The supply cable of a cabinet heater, 5.7 mm across with a silicone jacket, must not move more than 2 mm under a 30 N pull. It lies on a flat steel floor, along the centre line, with M3 threads below at 9.5 mm on each side. Side walls stand 28.2 apart, and a flat wall closes the space 7.6 mm above the floor. An earth screw with a 6 mm washer sits 12 mm further along, in line with one of the threads. The cable leaves at any angle the installer likes, so its jacket gets bent hard at the edge of whatever holds it. The surroundings reach about 130 °C. 2,000 pieces a year.

With 30 N to hold and a soft jacket, I want a fixed squeeze that doesn't depend on the fitter. The feet screw down flat and leave a window 4.2 mm high, so the 5.7 mm cable is always pressed by 1.5. I estimate 60 N from that; at a friction of 0.6 on two faces it slips at 72 N, to be tested. The window is 8 wide, and the cable fills three quarters of it, so the jacket can spread.

The arch is 16 mm long, which ends 1 mm short of the earth washer. At each end the crown carries a lip, 5.5 wide, turned up by 1.5 mm, so a cable bent upwards meets a curve and not the crown's cut edge. The lips stay under the wall above. The arch's side walls have no lips, and the squeezed cable, about 7 mm wide, lies only 0.5 mm from them, so a cable bent sideways bears on their ends, where square cut edges would dig into the jacket. The inner edges at both ends of the arch, and those along the lips' sides, are therefore rounded to at least 0.3 mm.

It is laser-cut from 0.91 mm DC01, brushed on the underside until those edges are round, formed over a mandrel, tumbled and zinc plated. Feet 25.5 over their ends fit between the side walls.

The model, in OpenSCAD:

```openscad
// Cable clamp. With its feet down it squeezes the cable by a quarter, with 60 N. Upturned lips keep the crown's cut edges off a cable bent upwards. Rounded inner edges spare one bent sideways.

$fn = 96;
eps = 0.01;

M3_CLEAR = 3.4;
SHEET = 0.91;
BEND_R = 1;
CABLE_D = 5.7;
SCREW_X = 9.5;
SADDLE_L = 25.5;
SADDLE_W = 16;
ARCH_W = 8;
CABLE_SQUEEZE = 1.5;
LIP_W = 5.5;
LIP_RISE = 1.5;
EDGE_R = 0.3;
ARCH_H = CABLE_D - CABLE_SQUEEZE;

// A symmetric row of points from its right half.
function both_sides(half) = concat(
    [for (i = [len(half) - 1 : -1 : 0]) [-half[i][0], half[i][1]]],
    half
);

CROWN_Z = ARCH_H + SHEET / 2;
SADDLE_LINE = both_sides([
    [(ARCH_W + SHEET) / 2, CROWN_Z],
    [(ARCH_W + SHEET) / 2, SHEET / 2],
    [SADDLE_L / 2, SHEET / 2]
]);
LIP_LINE = both_sides([for (rise = [0, LIP_RISE]) [SADDLE_W / 2 + SHEET + rise, CROWN_Z + rise]]);

// Direction of a line's segment i, and the normal to its left.
function heading(line, i) = atan2(line[i + 1][1] - line[i][1], line[i + 1][0] - line[i][0]);
function normal(angle) = [-sin(angle), cos(angle)];

// Arc around the corner i of a line, at a distance to the left of the line.
function bend(line, i, distance) =
    let (
        r = BEND_R + SHEET / 2,
        start = heading(line, i - 1),
        turn = heading(line, i) - start,
        side = sign(turn),
        centre = line[i] - r * tan(abs(turn) / 2) * [cos(start), sin(start)] + side * r * normal(start),
        steps = ceil($fn * abs(turn) / 360)
    )
    [for (k = [0 : steps]) centre + (distance - side * r) * normal(start + turn * k / steps)];

// One skin of the sheet, at a distance to the left of its middle line.
function skin(line, distance) =
    let (last = len(line) - 1)
    [
        line[0] + distance * normal(heading(line, 0)),
        for (i = [1 : last - 1]) each bend(line, i, distance),
        line[last] + distance * normal(heading(line, last - 1))
    ];

// Section of sheet bent along a middle line, thinned from below by a cut.
module sheet_section(line, cut = 0) {
    upper = skin(line, SHEET / 2);
    lower = skin(line, cut - SHEET / 2);
    polygon(concat(upper, [for (i = [len(lower) - 1 : -1 : 0]) lower[i]]));
}

// Bent sheet of a given width, its lower edges rounded in fine steps.
module rounded_sheet(line, width) {
    for (a = [0 : 10 : 90])
        linear_extrude(width - 2 * EDGE_R * (1 - sin(a)), center = true)
            sheet_section(line, EDGE_R * (1 - cos(a)));
}

module saddle() {
    difference() {
        union() {
            rotate([90, 0, 0])
                rounded_sheet(SADDLE_LINE, SADDLE_W);
            rotate([90, 0, 90])
                rounded_sheet(LIP_LINE, LIP_W);
        }
        for (x = [-SCREW_X, SCREW_X])
            translate([x, 0, -eps])
                cylinder(d = M3_CLEAR, h = SHEET + 2 * eps);
    }
}

saddle();
```
